- Rear half of a sealed pan-and-tilt camera head. It hangs the head on its tilt axis and holds the zoom camera.
- Origin on the tilt axis, in the head's middle.
- The front half joins at a plane 14 mm ahead. It is a 103 mm circle with flats 82 mm apart, and has the O-ring and four M3 threads, 46 mm above and below, 9 mm to each side.
- Trunnions: flanges 27 mm across and 3.5 mm thick, outer faces 41 mm to each side, four M2 screws on a 10.8 mm radius. A lead enters through one.
- Fork arms stand 41.5 mm to each side; behind, the fork leaves a 74 mm radius.
- Inside: a camera block 38 wide and 42 high, ending 29 mm behind the axis. Its cradle is screwed on 34 mm behind, with two M2.5 screws 28.6 mm below the axis, 8 mm to each side. A 3.2 mm lead coils beside the block; its clip sits on the same wall, on an M2 screw 8 mm below the axis and 16.1 mm to the right.
- Dry gas at 0.5 bar; sewage outside; IP68.
- 150 a year.

Gas-tight walls and true trunnion seats matter most, so the part is milled from solid 6061-T6. At 150 a year a casting die wouldn't pay.

A round flange, 8 mm thick, meets the front half. Four screws enter it from behind, in counterbores; 0.5 bar on the joint is about 300 N, or 75 N each. Behind the flange the body narrows to 58 x 80 mm, and only two cheeks reach out to the trunnions.

The room is 51 mm wide inside 3.5 mm walls, which leaves 6.5 mm on each side of the camera for the coiled lead. The rear wall is 7 mm thick, because the cradle's blind M2.5 holes go 5.3 mm into it.

Each trunnion seat has an O-ring groove in its floor. The seat comes within 0.5 mm of the joint plane; the trunnion's flange fills it and backs that thin wall.

The rear edge is bevelled 2 mm. Shallow flats are sunk into top and bottom, where 2 mm of wall is left.

The part in build123d (millimetres):

```python
"""Head back."""

from math import cos, radians, sin
from build123d import *

SIDES = (-1, 1)  # left, right
CUT = Mode.SUBTRACT
PITCH = {2: 0.4, 2.5: 0.45, 3: 0.5, 4: 0.7, 5: 0.8, 6: 1.0, 8: 1.0, 10: 1.0}
CLEARANCE = {2: 2.4, 2.5: 2.9, 3: 3.4, 4: 4.5, 5: 5.5, 6: 6.6}
SOCKET_HEAD = {2: 3.8, 2.5: 4.5, 3: 5.5, 4: 7, 5: 8.5, 6: 10}
GROOVE_W = 2.0
GROOVE_DEEP = 1.15
SEAM = -14
HEAD_BACK = 41
HEAD_R, HEAD_HALF, HEAD_BLEND = 51.5, 41, 26
HEAD_REAR = (29, 40)
HEAD_EDGE = 2
BACK_FLAT, BACK_RIB, BACK_SINK = 13.5, 17, 1.5  # a sunk flat above and below: its half width, where the ribs begin, its depth
BACK_SCREWS = [(a * 46, b * 9) for a in SIDES for b in SIDES]
TRUNNION_FLANGE = (27, 3.5)
TRUNNION_SCREW_R = 10.8
TRUNNION_BORE = 9.5
BACK_WALL = 3.5
CRADLE_FOOT = 34
CRADLE_SCREWS = [(-28.6, -8), (-28.6, 8)]
HEAD_LEAD = 3.2
HEAD_CLIP = (HEAD_LEAD, 4.8, 5.5, 6, 2)
COIL_Y = 21.6
BACK_CLIP_Z = -8
CLIP_TAP = 4


def flank(side, x=0, z=0, out=0, turn=0):
    """On the left (-1) or right (1) flank: own z points outward, own x rearward."""
    return Location(Plane((x, side * out, z), x_dir=(1, 0, 0), z_dir=(0, side, 0))) * Rot(0, 0, turn)


def lengthwise(x, z=0, way=1, y=0, turn=0):
    """Own z points rearward (1) or forward (-1), own x up."""
    return Location(Plane((x, y, z), x_dir=(0, 0, 1), z_dir=(way, 0, 0))) * Rot(0, 0, turn)


def spots(place, points):
    return [place * Pos(*p) for p in points]


def circle_of(r, count=4, start=45):
    return [(r * cos(radians(start + 360 * k / count)), r * sin(radians(start + 360 * k / count))) for k in range(count)]


BACK_CLIP = lengthwise(CRADLE_FOOT, BACK_CLIP_Z, -1, COIL_Y - HEAD_CLIP[2], 180)


def panel(x0, x1, y0, y1, r=0, grow=0):
    """A rectangle with corners of radius r, grown all round."""
    with BuildSketch(mode=Mode.PRIVATE) as s:
        with Locations(((x0 + x1) / 2, (y0 + y1) / 2)):
            w, h = x1 - x0 + 2 * grow, y1 - y0 + 2 * grow
            if not r:
                Rectangle(w, h)
            elif abs(2 * (r + grow) - min(w, h)) < 1e-6:
                Circle(w / 2) if abs(w - h) < 1e-6 else SlotOverall(max(w, h), min(w, h), rotation=90 * (h > w))
            else:
                RectangleRounded(w, h, r + grow)
    return s.sketch


def disc(d, grow=0):
    return panel(-d / 2, d / 2, -d / 2, d / 2, d / 2, grow)


def outline(*points):
    """A closed outline. (x, y, r) rounds that corner; ("via", x, y) bends the edge to the next point into an arc."""
    with BuildSketch(mode=Mode.PRIVATE) as s:
        with BuildLine():
            last, via = points[0][:2], None
            for p in (*points[1:], points[0]):
                if p[0] == "via":
                    via = p[1:]
                    continue
                ThreePointArc(last, via, p[:2]) if via else Line(last, p[:2])
                last, via = p[:2], None
        make_face()
        for x, y, r in (p for p in points if len(p) == 3 and p[0] != "via"):
            fillet(s.vertices().sort_by_distance((x, y, 0))[0], r)
    return s.sketch


def prism(sketch, start, end, place=Location(), mode=Mode.ADD):
    """Extrudes a sketch from start to end along the place's z."""
    extrude(place * Pos(0, 0, start) * sketch, end - start, dir=Plane(place).z_dir, mode=mode)


ENDWISE = lengthwise(0)  # a sketch in z and -y, extruded along x


def round_body(*points):
    """A solid of revolution about z through (diameter, z); a third number chamfers that corner."""
    corners = [Vector(p[0] / 2, 0, p[1]) for p in points]
    path = []
    for k, (p, corner) in enumerate(zip(points, corners)):
        near = (corners[k - 1], corners[(k + 1) % len(corners)])
        path += [corner + (n - corner).normalized() * p[2] for n in near] if len(p) > 2 else [corner]
    return Solid.revolve(Face(Wire.make_polygon(path)), 360, Axis.Z)


def turned(*points, at=(Location(),), mode=Mode.ADD):
    with Locations(*at):
        add(round_body(*points), mode=mode)


def bored(at, *steps, lead_in=0):
    """Stepped holes from each place down its z: (diameter, depth) of each step."""
    points, top = [(0, 0)], 0
    for d, depth in steps:
        points += [(d, -top), (d, -depth)]
        top = depth
    if lead_in:
        points[1:2] = [(steps[0][0] + 2 * lead_in, 0), (steps[0][0], -lead_in)]
    turned(*points, (0, -top), at=at, mode=CUT)


def tapped(at, size, depth, through=False):
    """Tapped holes; a blind one is drilled two pitches deeper."""
    bored(at, (size, depth), *([] if through else [(size - PITCH[size], depth + 2 * PITCH[size])]))


def counterbored(at, size, sunk, depth):
    bored(at, (SOCKET_HEAD[size] + 0.5, sunk), (CLEARANCE[size], depth))


def groove(path, place):
    """An O-ring groove in the face at that place; path(grow) is its centre line."""
    prism(path(GROOVE_W / 2) - path(-GROOVE_W / 2), -GROOVE_DEEP, 0, place, CUT)


def trunnion_path(grow):
    return disc(TRUNNION_BORE + 4.1, grow)


def head_section(r, half, high, blend):
    """A circle with flats on its sides, in z and y."""
    with BuildSketch(mode=Mode.PRIVATE) as s:
        Circle(r)
        Rectangle(2 * high, 2 * half, mode=Mode.INTERSECT)
        fillet([v for v in s.vertices() if abs(v.Y) > 1], blend)
    return s.sketch


def head_outline():
    return head_section(HEAD_R, HEAD_HALF, HEAD_R + 1, HEAD_BLEND)


def back_section(*cheek):
    """The section of the head's back, with a sunk flat between its corner ribs."""
    half, high = HEAD_REAR
    quarter = [(high - BACK_SINK, BACK_FLAT, 6.5), (high, BACK_RIB, 5), (high, half, 10), *cheek]
    side = quarter + [(-z, y, r) for z, y, r in quarter[::-1]]
    return outline(*side, *[(-z, -y, r) for z, y, r in side])


(half, high), (flange, thick), shoulder = HEAD_REAR, TRUNNION_FLANGE, SEAM + 8
with BuildPart() as p:
    prism(disc(3 * HEAD_R), SEAM, shoulder, ENDWISE)
    prism(back_section((17, half, 6.5), (17, HEAD_HALF + 5, 2)), shoulder, HEAD_BACK, ENDWISE)  # with cheeks for the trunnions
    fillet(p.faces().filter_by(Axis.X).sort_by(Axis.X)[1].inner_wires()[0].edges(), 4)
    for s in SIDES:
        prism(panel(16, HEAD_BACK, -25, 25), half, HEAD_R, flank(s), CUT)
    prism(head_outline(), SEAM, HEAD_BACK, ENDWISE, Mode.INTERSECT)
    chamfer(p.edges().group_by(Axis.X)[-1], HEAD_EDGE)
    counterbored(spots(lengthwise(shoulder + 4), BACK_SCREWS), 3, 7.5, 12)
    # Inside
    prism(panel(BACK_WALL - high, high - BACK_WALL, BACK_WALL - half, half - BACK_WALL, 8.5), SEAM, CRADLE_FOOT, ENDWISE, CUT)
    tapped(spots(lengthwise(CRADLE_FOOT, way=-1), CRADLE_SCREWS), 2.5, 4.4)
    tapped([BACK_CLIP], HEAD_CLIP[4], CLIP_TAP)
    for s in SIDES:
        bored([flank(s, out=HEAD_HALF)], (flange, thick), (TRUNNION_BORE, HEAD_HALF - half + 4))
        groove(trunnion_path, flank(s, out=HEAD_HALF - thick))
        tapped(spots(flank(s, out=HEAD_HALF - thick), circle_of(TRUNNION_SCREW_R)), 2, 5.2)

result = p.part
```
